We need the long side member of a brick-built toy car. Two stand upright side by side, and each takes one 8 mm column of the stud grid. Measure from the rear end of that column and from the member's underside. The rear axle crosses at 8 mm and the front axle at 88 mm, both 5.8 mm up. They are cross axles, 4.75 mm over the tips, and turn dry in 4.9 mm holes at up to 900 rpm. Plates sit on top from 0 to 24, 80 to 112 and 120 to 128 mm, and others clip on below; their studs are 4.88 x 1.7 mm on an 8 mm pitch. Top and underside are 9.6 mm apart. Children reuse the piece, so they want a shaft hole between every two studs. Worst load: 20 N down, midway between the axles. The mould may have two slides. Yearly need: 40,000.

At 40,000 a year this is a moulding, and ABS gives studs a firm grip that survives many builds. The piece is 127.8 x 7.8 mm, 0.1 mm short of the grid on each side, with 16 studs and 15 holes. Two slides form the holes from both sides.

The walls are 1.5 mm and leave a 4.8 mm channel below, which pinches a 4.88 mm stud. The channel has no draft over its first 2 mm, where it grips. A barrel of 6.8 mm round each hole carries the bore right across the beam, so an axle bears on about 6.2 mm between the counterbores and not on two thin walls.

The push gives 20 x 80 / 4 = 400 N mm. At a hole, top and lower walls act about 7.6 mm apart, with some 8 mm² below: near 7 MPa, which ABS bears easily. The studs are bored to 3 mm, so they don't form thick lumps on the 1.5 mm top.

The part in FreeCAD (millimetres):

```python
"""Beam. x = 0 is its middle, 64 mm forward of the rear end of its column; z = 0 is its underside."""

import math

import FreeCAD as App
import Part
from FreeCAD import Vector

PITCH = 8.0
PLAY = 0.1  # off each side of a brick
BRICK_H = 9.6
STUD_D, STUD_H, STUD_EDGE = 4.88, 1.7, 0.2  # brick moulds are tuned to hold the grip of studs and crosses within 0.02
SOCKET, SOCKET_DEPTH = 4.8, 2.0
BRICK_WALL = 1.5
STUD_BORE = 3.0  # hollow studs of beams
PIN_D, PIN_BORE = PITCH - SOCKET, 1.2  # grip pins under a single row
HOLE_D, HOLE_Z = 4.9, 5.8
COUNTERBORE_D, COUNTERBORE_DEPTH = 6.2, 0.8
BARREL_D = 6.8  # wall round a beam hole
DRAFT, INSIDE_R = 0.5, 0.4
BEAM_STUDS = 16


def rectangle(length, width, z):
    x, y = length / 2, width / 2
    return Part.makePolygon([Vector(-x, -y, z), Vector(x, -y, z), Vector(x, y, z), Vector(-x, y, z), Vector(-x, -y, z)])


def rounded_rectangle(length, width, radius, z):
    x, y = length / 2 - radius, width / 2 - radius
    corners = [(x, y, 0), (-x, y, 90), (-x, -y, 180), (x, -y, 270)]
    arcs = [Part.makeCircle(radius, Vector(cx, cy, z), Vector(0, 0, 1), a, a + 90) for cx, cy, a in corners]
    edges = []
    for i, arc in enumerate(arcs):
        following = arcs[(i + 1) % 4]
        edges += [arc, Part.makeLine(arc.Vertexes[-1].Point, following.Vertexes[0].Point)]
    return Part.Wire(edges)


def stud(bore=0.0):
    p = Part.makeCylinder(STUD_D / 2, STUD_H)
    p = p.makeChamfer(STUD_EDGE, [e for e in p.Edges if e.CenterOfMass.z > STUD_H - 0.01])
    if bore:
        p = p.cut(Part.makeCylinder(bore / 2, STUD_H))
    return p


studs = BEAM_STUDS

length, width, one_stud = studs * PITCH - 2 * PLAY, PITCH - 2 * PLAY, stud(STUD_BORE)
ceiling = BRICK_H - BRICK_WALL
stud_xs = [(i - (studs - 1) / 2) * PITCH for i in range(studs)]
hole_xs = [(i - (studs - 2) / 2) * PITCH for i in range(studs - 1)]

inset = BRICK_H * math.tan(math.radians(DRAFT))
p = Part.makeLoft([
    rectangle(length, width, 0),
    rectangle(length - 2 * inset, width - 2 * inset, BRICK_H),
], True, True)

# the sockets grip, and have no draft
inside = length - 2 * BRICK_WALL
socket = Part.Face(rounded_rectangle(inside, SOCKET, INSIDE_R, 0)).extrude(Vector(0, 0, SOCKET_DEPTH))
p = p.cut(socket)
inset = (ceiling - SOCKET_DEPTH) * math.tan(math.radians(DRAFT))
hollow = Part.makeLoft([
    rounded_rectangle(inside, SOCKET, INSIDE_R, SOCKET_DEPTH),
    rounded_rectangle(inside - 2 * inset, SOCKET - 2 * inset, INSIDE_R - inset, ceiling),
], True, True)
p = p.cut(hollow)

# barrels round the holes, hung from the top
r, top = BARREL_D / 2, BARREL_D / 2 + PLAY / 2
y = -SOCKET / 2
left, right = Vector(-r, y, HOLE_Z), Vector(r, y, HOLE_Z)
top_left, top_right = Vector(-top, y, ceiling), Vector(top, y, ceiling)
barrel = Part.Face(Part.Wire([
    Part.Arc(left, Vector(0, y, HOLE_Z - r), right).toShape(),
    Part.makeLine(right, top_right),
    Part.makeLine(top_right, top_left),
    Part.makeLine(top_left, left),
])).extrude(Vector(0, SOCKET, 0))

added = [barrel.translated(Vector(x, 0, 0)) for x in hole_xs]
added += [Part.makeCylinder(PIN_D / 2, HOLE_Z - HOLE_D / 2, Vector(x, 0, 0)) for x in hole_xs]
added += [one_stud.translated(Vector(x, 0, BRICK_H)) for x in stud_xs]
p = p.multiFuse(added).removeSplitter()

p = p.cut([Part.makeCylinder(PIN_BORE / 2, SOCKET_DEPTH, Vector(x, 0, 0)) for x in hole_xs])
p = p.cut([Part.makeCylinder(HOLE_D / 2, 2 * width, Vector(x, -width, HOLE_Z), Vector(0, 1, 0)) for x in hole_xs])
for side in (1, -1):
    p = p.cut([
        Part.makeCylinder(COUNTERBORE_D / 2, COUNTERBORE_DEPTH, Vector(x, side * width / 2, HOLE_Z), Vector(0, -side, 0))
        for x in hole_xs
    ])

result = p.removeSplitter()
Part.show(result)
```
